The mouth of a loader's screening bucket needs a closing piece at its right front, between the top rail and the ramp. It parts the soil as the bucket is pushed in. Datum: the outer top corner of the rail's front end, with X inward, Y forward and Z up.

- The rail is a 76.2 mm square tube, open at the front. Its end face passes through the datum, runs 73.6 mm forward over the rail's width, and leans forward 27 degrees from vertical on the way down. The piece must close it.
- The ramp's flat surface starts at Y 265, Z -495 and falls 24 degrees forward; behind that line it is rounded over with a radius of 16 mm. The piece stands on it.
- A shaking wall has its outer face at X = 92; stay 10 mm clear. From a line through Y 75, Z 6 that leans forward 27 degrees on the way down, its front edge flares outward to X = 78.
- Prying pulls rail and ramp apart with 6 kN vertically.
- Constant scraping by soil and stones.
- 400 a year.

Abrasion governs here, not strength. I use 7.94 mm wear steel of 450 HB, cut as one flat strip that lies on the rail's slanted end and runs straight down to the ramp.

Lying in that plane, the strip is about 100 mm wide, which covers the cut tube end exactly. Its front face is 557 mm long on the outer edge and 603 mm on the inner edge, because the inner edge lands further down the ramp. The inner edge leads, so soil outside the bucket is turned outward.

The 6 kN becomes 6.7 kN along the strip, or 6,700 / (100 x 7.94) = 8 MPa. The foot is bevelled to the ramp's slope, so it stands flat for welding, except at its outer corner. With that bevel alone, 22 mm of its rear edge would hang over the ramp's rounding, with a gap that grows to 8 mm at the rear. So the corner reaches further down, to a second, level bevel at the height of the rounding's top, 15 mm long on the rear edge and 5 mm on the front edge. That leaves a gap of 1.3 mm at most, which the weld closes. Of the foot's front edge, 8 mm stand out past the ramp's side, which is flush with the rail's. The inner edge stays 15.8 mm from the shaking wall, and slightly more from its flare.

At this thickness the steel needs no preheat: it is welded dry and at room temperature, with low-hydrogen wire. There are no bends or holes.

The model, in CadQuery:

```python
"""Right cutter. Closes the top rail's end; its foot is bevelled to stand on the ramp."""

from math import radians, tan
import cadquery as cq

T3 = 3.04
T5 = 4.76
T6 = 6.35
T8 = 7.94
T10 = 9.53
BEND_R = {T3: 4, T5: 6, T6: 10, T8: 12}
SIDE, HEIGHT = 950, 600
TUBE = 76.2
INNER = SIDE - TUBE
CUTTER_Y, RAKE, WEDGE = 688, 27, 44
RAMP_Y, RAMP_TOP, RAMP_SLOPE = 930, 106, 24
RAMP_RISE = RAMP_TOP - T10 - T6 - BEND_R[T6]
RAMP_FACE = (
    cq.Workplane(cq.Plane((0, RAMP_Y + T6 + BEND_R[T6], T10 + RAMP_RISE), (1, 0, 0), (0, tan(radians(RAMP_SLOPE)), 1)))
    .workplane(offset=T6 + BEND_R[T6])
    .plane
)
RAMP_CREST = cq.Plane((0, RAMP_Y, RAMP_TOP), (1, 0, 0), (0, 0, 1))  # level with the top of the ramp's rounding
CUTTER = cq.Plane((SIDE, CUTTER_Y, HEIGHT), (0, tan(radians(RAKE)), -1), (tan(radians(WEDGE)), 1, tan(radians(RAKE))))


def foot(top):
    """Where the cutter's edge down from a top corner meets the ramp's slope, or its crest if that is further down the edge."""
    drop = max((face.origin - top).dot(face.zDir) / CUTTER.xDir.dot(face.zDir) for face in (RAMP_FACE, RAMP_CREST))
    return top + CUTTER.xDir * drop


def cutter_corners():
    """Top outer, top inner, foot inner and foot outer corner of the side cutter's front face."""
    inner = cq.Vector(INNER, CUTTER_Y + TUBE * tan(radians(WEDGE)), HEIGHT)
    tops = [p + CUTTER.zDir * T8 for p in (CUTTER.origin, inner)]
    feet = [foot(top) for top in tops]
    return [CUTTER.toLocalCoords(p).toTuple()[:2] for p in tops + feet[::-1]]


above_ramp = cq.Workplane(RAMP_FACE).rect(4000, 4000).extrude(2000)
above_ramp = above_ramp.union(cq.Workplane(RAMP_CREST).rect(4000, 4000).extrude(2000))  # the outer corner reaches down to the rounding
part = cq.Workplane(CUTTER).polyline(cutter_corners()).close().extrude(T8).intersect(above_ramp)

# Laid flat, with the top outer corner at the origin
result = cq.Workplane(obj=part.val().moved(cq.Location(CUTTER).inverse))
```
